- A mower's alternator stands under a hood on the deck; this part is one side of it. The same part must serve left and right: 1,000 a year.
- Datum: deck top, centreline, and the hood's middle lengthwise.
- Deck holes: 6.6 mm, at ±56 mm lengthwise and 146 mm from the centreline.
- Inboard: the flange of the alternator's stand lies on the deck and ends 128 mm out.
- Outboard: a fixed drive motor stands 142 mm out, from 22 mm above the deck upward. The deck can sway 9 mm toward it.
- Roof: underside at 238 mm. Its front apron and rear lip have inner faces at ±75 mm, reaching down to 153 and 218 mm.
- Alternator leads are clipped at the rear, 116 mm out and 153 mm up.
- Cooling air must pass.
- The engine shakes at 25 and 50 Hz.
- Weight this high and far back costs slope stability.

Sway leaves 133 mm from the centreline, and the stand's flange takes the deck up to 128 mm. The wall therefore stands from 129 to 131 mm, in 2 mm aluminium because weight here counts. From 128 mm it would have next to no gap to the stand's flange on either side of the hood, and paint and bending tolerance need one. It now has 1 mm there, which still leaves 2 mm to the limit of 133. Laser and press brake make it without tooling.

A foot turns outward under the motor, 2 mm thick, with two 6.6 mm holes for the deck bolts. Six upright slots, 172 × 8 mm at 25 mm pitch, open about 8,200 mm² for air.

A slotted wall on one foot would sway, so both ends turn inward as 28 mm flanges, from 23 mm above the deck to 2 mm under the roof. They lie against the roof's apron and lip and are welded there. I estimate the hood's sway then lies near 140 Hz, well over the engine's 50; to be tested.

The lead clip's hole is in both flanges, so the part can be turned round for the other side.

The model, in CadQuery:

```python
"""Hood side. A slotted wall beside the alternator, with a foot on the deck. Its flanges are welded to the roof's apron and lip,
which lifts the hood's sway to some 140 Hz, well over the engine's 25 and 50.
x runs rearward from the hood's middle, y outward from the centreline, and z up from the ground, with the deck's top at 207.
HOOD_X has another origin, and serves only for the length."""

import cadquery as cq

SIDES = (-1, 1)  # front, rear
THIN = 2
CLEAR = {3: 3.4, 4: 4.5, 5: 5.5, 6: 6.6, 8: 9, 10: 11}  # clearance holes by thread
DECK_TOP = 207
HOOD_X, HOOD_Y, HOOD_TOP = (133, 287), 132, 447
RISER_FOOT_Y, HOOD_GAP = 128, 1  # end of the flange of the alternator's stand, and the wall's gap to it for paint and bending tolerance
HOOD_FLANGE = 28
HOOD_FLANGE_Z = 230
HOOD_SIDE_L = HOOD_X[1] - HOOD_X[0] - 2 * THIN
HOOD_SLOTS, HOOD_SLOT_PITCH, HOOD_SLOT, HOOD_SLOT_Z = 6, 25, (172, 8), 340
HOOD_BOLT = (56, 146)
FLANGE_CLIP = (116, 360)

half, inner, outer = HOOD_SIDE_L / 2, RISER_FOOT_Y + HOOD_GAP, RISER_FOOT_Y + HOOD_GAP + THIN

wall = (
    cq.Workplane("YZ", origin=(-half + 2 * THIN, 0, 0))
    .polyline([
        (inner, HOOD_TOP - THIN),
        (inner, DECK_TOP),
        (HOOD_BOLT[1] + 12, DECK_TOP),
        (HOOD_BOLT[1] + 12, DECK_TOP + THIN),
        (outer, DECK_TOP + THIN),
        (outer, HOOD_TOP - THIN),
    ])
    .close()
    .extrude(HOOD_SIDE_L - 4 * THIN)
    .edges(cq.selectors.NearestToPointSelector((0, outer, DECK_TOP + THIN)))
    .fillet(THIN)
    .edges(cq.selectors.NearestToPointSelector((0, inner, DECK_TOP)))
    .fillet(2 * THIN)
)

channel = (
    cq.Workplane("XY", origin=(0, 0, HOOD_FLANGE_Z))
    .polyline([
        (half, outer - HOOD_FLANGE),
        (half, outer),
        (-half, outer),
        (-half, outer - HOOD_FLANGE),
        (-half + THIN, outer - HOOD_FLANGE),
        (-half + THIN, inner),
        (half - THIN, inner),
        (half - THIN, outer - HOOD_FLANGE),
    ])
    .close()
    .extrude(HOOD_TOP - 2 * THIN - HOOD_FLANGE_Z)
    .edges("|Z and >>Y[-2]")
    .fillet(THIN)
    .edges("|Z and >Y")
    .fillet(2 * THIN)
)

clip_holes = (
    cq.Workplane("YZ", origin=(-half, 0, 0))
    .center(*FLANGE_CLIP)
    .circle(CLEAR[6] / 2)
    .extrude(HOOD_SIDE_L)
)

slots = (
    cq.Workplane("XZ", origin=(0, HOOD_Y, 0))
    .center(0, HOOD_SLOT_Z)
    .rarray(HOOD_SLOT_PITCH, 1, HOOD_SLOTS, 1)
    .slot2D(*HOOD_SLOT, 90)
    .extrude(2 * THIN)
)

bolt_holes = (
    cq.Workplane("XY", origin=(0, 0, DECK_TOP))
    .pushPoints([(k * HOOD_BOLT[0], HOOD_BOLT[1]) for k in SIDES])
    .circle(CLEAR[6] / 2)
    .extrude(THIN)
)

result = wall.union(channel).cut(clip_holes).cut(slots).cut(bolt_holes)
```
